- Carries return oil past a car's frame in a power steering line, and holds its own shape there. There are no brackets; a hose at each end carries it.
- Centre line from the reservoir-side tip, corner to corner, ±1 mm: 234, 80, 115, 77 and 41 mm. The turns are 86°, 77°, 14° and 64°. Each turn's direction is rotated about the line from the last, by 180°, 104° and 10°, clockwise when looking along the line away from that tip.
- Corner radius: 25 mm at most.
- Both hoses: 9.5 mm bore, 17 mm outside, rubber. On each, a 7 mm band closed to 16.3 mm lies 6 to 13 mm from the tip.
- Oil at 17.2 bar, which also tries to push the hoses off. Clear passage 6.5 mm or more.
- Road salt outside.
- 20,000 a year.

The corners are too tight for hose, so this is a steel tube: S235, zinc coated, 10 mm outside with a 0.7 mm wall. The 10 mm shank stretches the 9.5 mm hose by 5%, for a snug fit.

All four bends have a 20 mm radius, so one die makes them on a CNC bender. The outer wall thins there to about 0.56 mm, and the stress is 1.72 × 8.6 / 1.12 = 13 MPa, which is small for this steel.

Pressure pushes each hose off with 1.72 × 78.5 = 135 N. A formed bead, 11.2 mm across, stops it. The bead ends 5 mm from the tip, 1 mm short of the band. Its front ramp is 2.5 mm long so that the hose slides on, and its back drops in 1 mm to hold. The tip is nosed in to 9.2 mm to enter the hose, which leaves a 7.8 mm passage. The last straight is 28 mm, so the bead is formed clear of the bend.

The model, in CadQuery:

```python
"""Middle tube."""

import cadquery as cq

TUBE_D = 10  # stock size next to 3/8 inch
TUBE_WALL = 0.7
TUBE_BORE = TUBE_D - 2 * TUBE_WALL
BEAD_D, BEAD_L, BEAD_RAMP, BEAD_BACK = 11.2, 5, 2.5, 1  # hose bead
BEAD_TIP_D = 9.2  # nosed in to enter the hose's bore
BEAD_END = BEAD_L + 2
BEND_R = 2 * TUBE_D
MIDDLE_TUBE = [(215, 0, 86, BEND_R), (45, 180, 77, BEND_R), (97, 104, 14, BEND_R), (62, 10, 64, BEND_R)], 28


def shift(x=0, z=0):
    return cq.Location((x, 0, z))


def turned(axis, angle):
    return cq.Location((0, 0, 0), axis, angle)


def route(rows, last):
    """The centre line of a route that leaves the origin along Z and first bends toward X, and the place of its far end."""
    place, edges = cq.Location(), []
    for straight, turn, angle, radius in [*rows, (last, 0, 0, 0)]:
        start = cq.Vector(*place.toTuple()[0])
        place = place * shift(z=straight)
        corner = cq.Vector(*place.toTuple()[0])
        if straight:
            edges.append(cq.Edge.makeLine(start, corner))
        place = place * turned((0, 0, 1), turn)
        if angle:
            half, full = (place * shift(x=radius) * turned((0, 1, 0), a) * shift(x=-radius) for a in (angle / 2, angle))
            edges.append(cq.Edge.makeThreePointArc(corner, cq.Vector(*half.toTuple()[0]), cq.Vector(*full.toTuple()[0])))
            place = full
    return cq.Wire.assembleEdges(edges), place


def end_of(path):
    return route(*path)[1]


def back_from(place):
    """The place that looks back along the line."""
    return place * turned((1, 0, 0), 180)


def resized(path, start, end):
    """The route with its first and last straights longer by start and end."""
    (first, *rows), last = path
    return [(first[0] + start, *first[1:]), *rows], last + end


def swept(path, outside, bore):
    return (
        cq.Workplane("XY")
        .circle(outside / 2)
        .circle(bore / 2)
        .sweep(route(*path)[0], transition="transformed")
    )


def bead_end():
    """A tube's end with its hose bead, the tip at the origin: a long ramp to push on, a short one to hold."""
    outside = [(BEAD_TIP_D / 2, 0), (BEAD_D / 2, BEAD_RAMP), (BEAD_D / 2, BEAD_L - BEAD_BACK), (TUBE_D / 2, BEAD_L), (TUBE_D / 2, BEAD_END)]
    inside = [(r - TUBE_WALL, z) for r, z in reversed(outside)]
    wall = (
        cq.Sketch()
        .polygon([*outside, *inside, outside[0]])
        .vertices("not (<Y or >Y)")
        .fillet(TUBE_WALL / 2)
    )
    return cq.Workplane("XZ").placeSketch(wall).revolve(360, (0, 0, 0), (0, 1, 0))


path = MIDDLE_TUBE
twist = sum(turn for _, turn, _, _ in path[0])
far_place = back_from(end_of(path)) * turned((0, 0, 1), twist)
far_end = cq.Workplane(obj=bead_end().val().moved(far_place))

result = (
    bead_end()
    .union(swept(resized(path, -BEAD_END, -BEAD_END), TUBE_D, TUBE_BORE).translate((0, 0, BEAD_END)))
    .union(far_end)
)
```
